- Stops a rotary union's body from turning and carries an air regulator behind a welding head.
- Datum: the head's rear edge at spindle height, on the hood's side face, 180 mm from the spindle's axis. Plus is rearward.
- Hood: two M5 nuts at -79 and -29 mm, at spindle height.
- The union's gas pipe crosses at +338 mm with a 10 mm neck. It must float along the bar and sideways; only the union's drag, about 1 N·m, may reach the bar.
- Regulator bracket: two M5 at +266 and +314 mm, 5 mm below spindle height. Regulator weight about 6 N, plus 50 N from a hand on its knob.
- Bracket and pipe fitting need a flat outer face.
- Spatter, knocks.
- 10 a year.

The bar is a cantilever, so it stands on edge: 20 mm high, 8 mm thick, 440 mm long. The regulator's 56 N acts 319 mm behind the nearer screw, and the pipe adds 5 N at 367 mm. Together that is about 20 N·m, or 40 MPa through the counterbored screw hole. The hand's 50 N bends the bar by about 0.5 mm at the regulator. Mild steel is enough.

The pipe's neck sits in a slot 10.5 mm high and 14.5 mm long. It holds the pipe up and down, which stops rotation, and leaves about 2 mm to each side along the bar.

Counterbores 4.5 mm deep sink most of each M5 head. The regulator's threads go through the full 8 mm.

The outline is laser-cut from plate. Counterbores, slot and edges are finished on the mill, the threads are cut in a jig, and the bar is painted.

The model, in build123d:

```python
"""Torque bar."""

from build123d import *

DOWN = (Align.CENTER, Align.CENTER, Align.MAX)
CUT = Mode.SUBTRACT
CLEAR = {3: 3.4, 4: 4.5, 5: 5.5, 6: 6.6, 8: 9, 10: 11}  # clearance holes
CBORE = {4: 8, 5: 10, 6: 11, 8: 14, 10: 18}  # counterbores for ISO 4762 heads


def grid(xs, ys):
    return [(x, y) for x in xs for y in ys]


def both(v, middle=0):
    return (middle - v, middle + v)


UNION_X = 290
UNION_PORTS = (18, 48, 76)
PIPE_X = UNION_X + UNION_PORTS[1]
BAR_X, BAR_H, BAR_T, BAR_R, BAR_SINK = (-88, 352), 20, 8, 4, 4.5
BAR_PIPE = 10.5
BAR_SLOT = 4
BAR_SCREWS = (-79, -29)
REG_X = 290
HANGER_SCREWS, HANGER_ROW = both(24), 15


def on_face(points, z):
    return Locations(*[(x, y, z) for x, y in points])


def sink(d, deep):
    """A round hole that goes down from each place."""
    Cylinder(d / 2, deep, align=DOWN, mode=CUT)


def counterbored(m, deep, through):
    sink(CLEAR[m], through)
    sink(CBORE[m], deep)


def rounded(xs, ys, r=0):
    """A rectangle between two x and two y."""
    with BuildSketch() as shape:
        with Locations((sum(xs) / 2, sum(ys) / 2)):
            size = abs(xs[1] - xs[0]), abs(ys[1] - ys[0])
            RectangleRounded(*size, r) if r else Rectangle(*size)
    return shape.sketch


BAR_TAPS = [(REG_X + x, BAR_H / 2 - HANGER_ROW) for x in HANGER_SCREWS]


def pipe_slot():
    with BuildSketch() as slot:
        with Locations((PIPE_X, 0)):
            SlotCenterToCenter(BAR_SLOT, BAR_PIPE)
    return slot.sketch


with BuildPart() as bar:
    extrude(rounded(BAR_X, both(BAR_H / 2), BAR_R), amount=BAR_T)
    with on_face(grid(BAR_SCREWS, (0,)), BAR_T):
        counterbored(5, BAR_SINK, BAR_T)
    with on_face(BAR_TAPS, BAR_T):
        sink(5, BAR_T)
    extrude(pipe_slot(), amount=BAR_T, mode=CUT)

result = bar.part
```
